Half of a hook-and-loop coupler for garden trains: the loop, which also carries the hook. 10,000 a year, outdoors. Datum: the hook's pivot axis on the centre line, x outward, z up, mm.

- Other vehicles need a loop 36 wide with its front at x = 32 and its front bar from z = −5 to 5. It takes a 20 N pull at the bar's underside, and pushes.
- It hangs under a 16 wide arm, underside at z = 5, 2.5 thick, ending at x = −4.5. The arm has 2.6 holes at (−7.3, ±4.3) and takes a 2.9 screw from below at x = −11.
- The hook snaps on from below. Its eye is 3.2 wide, centred 1.4 off the centre line, reaches 4.4 behind the axis, and has a 3.7 bore open upward.
- The hook swings 12° each way and dips 25°. There its heel's face, from (−4.9, 0) to (−7, −1.7), must be stopped. At rest its arm lies up against the front bar.

PA6 is tough and lets an acetal hook slide. The front bar is 2 mm thick at its lower edge and 1.8 at the top, for draft. Taken as a beam over the 32 mm between the sides, 20 N gives 160 N mm and about 26 MPa, safe even for damp PA6.

The hook's pivot is a 3.5 mm round bar moulded across the shank. A hatch above it lets the two mould halves meet on the bar, so no slide is needed. Over an 11 mm span, 20 N bends it to 13 MPa. Collars 4.2 apart keep the 3.2 eye in place and leave it room to swing.

Behind the hatch a rib carries a 40° slope that meets the heel at 25°. The underside rises toward the shank, so the hook's arm touches only the front bar. Two 2.4 mm pegs in the arm's holes take the pull in shear, and one screw holds the loop up.

The part in CadQuery (millimetres):

```python
"""Coupler loop."""

import cadquery as cq
from math import cos, radians, sin, sqrt, tan

WALL = 2
DRAFT = 1
SLOPE = tan(radians(DRAFT))
PLAY = 0.2  # between mouldings that move
CLEAR_D = 3.2
BOSS_D = 6
DECK_Z = 12
DECK_T = 2.5
ARM_W = 16
HOOK_Z = 7
LOOP_W, LOOP_FRONT, LOOP_R, LOOP_BOTTOM, LOOP_TOP = 36, 32, 35, -5, DECK_Z - HOOK_Z
LOOP_BACK, LOOP_KNEE, LOOP_LOW = 12.2, 21, -1.2
LOOP_ROOT = 8  # where the back bar meets the shank
SHANK_BACK, SHANK_WALL = -16, 2.5
SHANK_UNDERSIDE = [(SHANK_BACK, 0.5), (-6, 0.5), (1, -3.2), (LOOP_ROOT, -3.8), (LOOP_BACK + WALL, LOOP_BOTTOM)]
MOUNT_X, MOUNT_Z, PEG_X, PEG_Y, PEG_D = -11, 1.5, -7.3, 4.3, 2.4
BAR_D, BAR_NECK, BAR_COLLAR = 3.5, 4.2, 5  # the hook clips onto a bar across the shank
EYE_R = 3.8
EYE_BACK = 0.6
HOOK_T = 2.4
HOOK_Y = HOOK_T / 2 + PLAY  # off centre, so that two hooks pass each other
HATCH_L = 2 * EYE_R + 5 * PLAY
STOP_X, STOP_RIB_T = -EYE_BACK - HATCH_L / 2, 3  # a rib of the shank behind the hatch
STOP_ANGLE = 40
STOP_L = 3.2
STOP_W = 6


def loop_plan(inset, back):
    """The D of the loop, seen from above."""
    y, radius = LOOP_W / 2 - inset, LOOP_R - inset
    x = LOOP_FRONT - LOOP_R + sqrt(radius**2 - y**2)
    outline = (
        cq.Workplane("XY", origin=(0, 0, LOOP_BOTTOM))
        .moveTo(x, y)
        .lineTo(LOOP_BACK + inset, y)
        .lineTo(back, ARM_W / 2 - 1)
        .lineTo(back, 1 - ARM_W / 2)
        .lineTo(LOOP_BACK + inset, -y)
        .lineTo(x, -y)
        .threePointArc((LOOP_FRONT - inset, 0), (x, y))
        .close()
    )
    plan = cq.Face.makeFromWires(outline.val())
    return plan.fillet2D(4 - inset, [v for v in plan.Vertices() if v.X > LOOP_KNEE])


def shank_room():
    """The channel under the shank, in which the hook swings."""
    back, front = SHANK_BACK + WALL - 0.4, LOOP_BACK - WALL
    return (
        cq.Workplane("XY", origin=((back + front) / 2, 0, LOOP_BOTTOM))
        .rect(front - back, ARM_W - 2 * SHANK_WALL + 0.2)
        .extrude(LOOP_TOP - LOOP_BOTTOM - WALL, taper=DRAFT)
    )


def hatch():
    """The opening over the bar, round the hook's eye; its back wall takes a knock on the nose."""
    flare = 2 * LOOP_TOP * SLOPE  # it widens upwards
    return (
        cq.Workplane("XY", origin=(-EYE_BACK, 0, LOOP_TOP))
        .rect(HATCH_L + flare, ARM_W - 2 * SHANK_WALL + 0.1 + flare)
        .extrude(-LOOP_TOP, taper=DRAFT)
    )


def on_stop(length):
    """A point on the slope that stops the hook's heel, so far down from its front edge."""
    return STOP_X - length * cos(radians(STOP_ANGLE)), -length * sin(radians(STOP_ANGLE))


height, neck, collar = LOOP_TOP - LOOP_BOTTOM, BAR_NECK / 2, BAR_COLLAR / 2
shank = (
    cq.Workplane("XY", origin=((SHANK_BACK + LOOP_BACK) / 2, 0, LOOP_BOTTOM))
    .rect(LOOP_BACK - SHANK_BACK, ARM_W)
    .extrude(height, taper=DRAFT)
)

loop = cq.Workplane(obj=cq.Solid.extrudeLinear(loop_plan(0, LOOP_ROOT), cq.Vector(0, 0, height), DRAFT / 2))
# the sides slope down to the back bar
loop = loop.cut(
    cq.Workplane("XZ")
    .polyline([(0, LOOP_LOW), (LOOP_BACK, LOOP_LOW), (LOOP_KNEE, LOOP_TOP), (0, LOOP_TOP)])
    .close()
    .extrude(LOOP_W, both=True)
)
loop = loop.union(shank)
# the underside rises to the shank, so the hook's arm meets only the front bar
loop = loop.cut(
    cq.Workplane("XZ")
    .polyline([(SHANK_BACK, LOOP_BOTTOM), *reversed(SHANK_UNDERSIDE)])
    .close()
    .extrude(LOOP_W, both=True)
)

# the opening of the loop widens upwards
inner = loop_plan(WALL, LOOP_BACK).outerWire()
inner_top = inner.offset2D(height * tan(radians(DRAFT / 2)), "intersection")[0].moved(cq.Location((0, 0, height)))
loop = loop.cut(cq.Workplane(obj=cq.Solid.makeLoft([inner, inner_top], True)))
loop = loop.cut(shank_room())

# rib that stops the hook's heel
rib_l = STOP_RIB_T + 2 * PLAY
loop = loop.union(
    cq.Workplane("XY", origin=(STOP_X - STOP_RIB_T + rib_l / 2, 0, LOOP_TOP - WALL))
    .rect(rib_l, ARM_W - SHANK_WALL)
    .extrude(WALL - LOOP_TOP, taper=DRAFT)
)
# its slope
back, foot = STOP_X - STOP_RIB_T + (LOOP_TOP - WALL) * SLOPE, on_stop(STOP_L)
loop = loop.union(
    cq.Workplane("XZ", origin=(0, HOOK_Y, 0))
    .polyline([(back, 0), (back - foot[1] * SLOPE, foot[1]), foot, on_stop(0)])
    .close()
    .extrude(STOP_W / 2, both=True)
)
# seat of the screw
loop = loop.union(
    cq.Workplane("XY", origin=(MOUNT_X, 0, LOOP_TOP - WALL))
    .rect(BOSS_D + WALL, BOSS_D)
    .extrude(MOUNT_Z + WALL - LOOP_TOP, taper=DRAFT)
)
loop = loop.cut(hatch())
loop = loop.cut(cq.Workplane("XY", origin=(MOUNT_X, 0, LOOP_BOTTOM)).circle(CLEAR_D / 2).extrude(height))
loop = loop.union(
    cq.Workplane("XY", origin=(PEG_X, 0, LOOP_TOP))
    .pushPoints([(0, -PEG_Y), (0, PEG_Y)])
    .circle(PEG_D / 2)
    .extrude(DECK_T - PLAY)
)

# the bar, with a collar on each side of the hook
loop = loop.union(cq.Workplane("XZ").circle(BAR_D / 2).extrude((ARM_W - SHANK_WALL) / 2, both=True))
root = (SHANK_WALL + 0.6) / 2
rim = root - collar / tan(radians(80))
for y in (HOOK_Y + neck + SHANK_WALL / 2, HOOK_Y - neck - SHANK_WALL / 2):
    loop = loop.union(
        cq.Workplane("XY", origin=(0, y, 0))
        .polyline([(0, -root), (collar, -rim), (collar, rim), (0, root)])
        .close()
        .revolve(360, (0, 0, 0), (0, 1, 0))
    )

result = loop
```
